- Holds a confocal distance sensor, a steel tube 6 mm across and 40 mm long, down in a groove of an aluminium mount.
- The sensor's crown stands 0.15 mm above the floor on both sides of the groove.
- M3 threads lie 7 mm to each side of the sensor's axis.
- The floor is a recess 1 mm deep and 16 mm long along the sensor.
- On one mount two sensors lie side by side, 22 mm apart, each to be held separately.
- The sensor gives a start position, so it must not creep. It must not be crushed either, however hard a fitter turns the screws.
- Indoors, 19 to 21 °C; 40 a year.

A rigid clamp would pass the full pull of two M3 screws to the sensor. A thin spring strip does not: the screws draw its ends down 0.15 mm to the floor, and there the bending stops. Further tightening only presses the ends on the mount.

The push then depends on thickness, by its cube. I use 0.4 mm; 0.8 mm would press eight times as hard. Spring-hard 301 keeps more of its push than soft sheet, which would take a set.

The strap measures 21 mm across the sensor, so two of them fit at 22 mm spacing with 1 mm between. Along the sensor it is 14 mm, which spreads the push and leaves 1 mm at each end of the recess. The 3.4 mm holes keep 1.8 mm of metal to the ends.

The blank is flat, with corners of 2 mm radius. It is laser-cut from strip and tumbled, which takes the burr off the edges; 40 a year would not pay for a stamping tool.

The part in CadQuery (millimetres):

```python
"""Sensor strap."""

import cadquery as cq

CLEAR = {2.5: 2.9, 3: 3.4, 4: 4.5, 5: 5.5, 6: 6.6, 12: 14}
STRAP = (14, 21, 0.4)
STRAP_SCREW_Y = 7


STRAP_SCREWS = [(0, -STRAP_SCREW_Y), (0, STRAP_SCREW_Y)]


result = (
    cq.Workplane("XY")
    .rect(*STRAP[:2])
    .extrude(STRAP[2])
    .edges("|Z")
    .fillet(2)
    .faces(">Z")
    .workplane(origin=(0, 0, STRAP[2]))
    .pushPoints(STRAP_SCREWS)
    .hole(CLEAR[3])
)
```
